At the top of a palletizing robot's rear arm, two cheeks join a square tube to a pivot pin. Both cheeks are the same piece.

The arm is a 127 mm square steel tube. Its end is cut at a slant: it lies 69 mm from the pin's axis at one edge of the tube, 160 mm at the centre line and 251 mm at the other edge. A cheek lies flat against each side of the tube. The pin is carried by flanged caps with a 60 mm sleeve and a 78 mm flange; the flange's seat must lie 17.5 mm out from the tube's side, and both eyes must line up.

Allow 35 kN on each cheek in an emergency stop, in any direction in its plane. The arm swings all day in dust. 600 cheeks a year.

A flat bar as wide as the tube needs little cutting, so I saw the cheek from 127 × 19.05 mm S235 bar and mill one end round about the pin.

The bar runs 240 mm from the pin, 80 mm past the middle of the tube's slanted end. Along the edge where the tube reaches furthest, the weld seam is about 170 mm long. Its far end is bevelled back from a 3 mm edge, so the thickness fades out along the tube over about 28 mm.

The 60 mm eye and an 82 mm spot face are cut after welding, when both cheeks can be bored in line. The spot face brings the seat to 17.5 mm and clears the 78 mm flange.

Across the eye about 1,240 mm² remains, so 35 kN along the arm gives 28 MPa. Across the arm the same load bends the cheek, and that is the harder case. Where the bevel starts, 212 mm from the pin, the moment is 7.4 kN m and the bar's section modulus 127² × 19.05 / 6 = 51,200 mm³. That gives 145 MPa even if the tube took no share, against a yield of 225 MPa for S235 of this thickness.

The model, in CadQuery:

```python
"""Head cheek."""

import math
import cadquery as cq


def tan(angle):
    return math.tan(math.radians(angle))


T19 = 19.05
LEAD_IN = 0.8
PIVOT = dict(sleeve=60)
ARM_TUBE, CHEEK_BEVEL = 127, 60
CAP_Y, CAP_SEAT = 81, 82  # the cheeks are spot-faced to this once the arm is welded
HEAD_CHEEK = 240

length = HEAD_CHEEK
land = 3
face = CAP_Y - ARM_TUBE / 2

cheek = (
    cq.Workplane("XY")
    .moveTo(0, -ARM_TUBE / 2)
    .lineTo(length, -ARM_TUBE / 2)
    .lineTo(length, ARM_TUBE / 2)
    .lineTo(0, ARM_TUBE / 2)
    .threePointArc((-ARM_TUBE / 2, 0), (0, -ARM_TUBE / 2))
    .close()
    .extrude(T19)
)

bevel = (
    cq.Workplane("XZ")
    .polyline([(length, land), (length, T19), (length - (T19 - land) * tan(CHEEK_BEVEL), T19)])
    .close()
    .extrude(ARM_TUBE, both=True)
)

result = (
    cheek.cut(bevel)
    .faces(">Z")
    .workplane(origin=(0, 0, T19))
    .cboreHole(PIVOT["sleeve"], CAP_SEAT, T19 - face)
    .edges(cq.selectors.RadiusNthSelector(0))
    .edges(">Z")
    .chamfer(LEAD_IN)
)
```
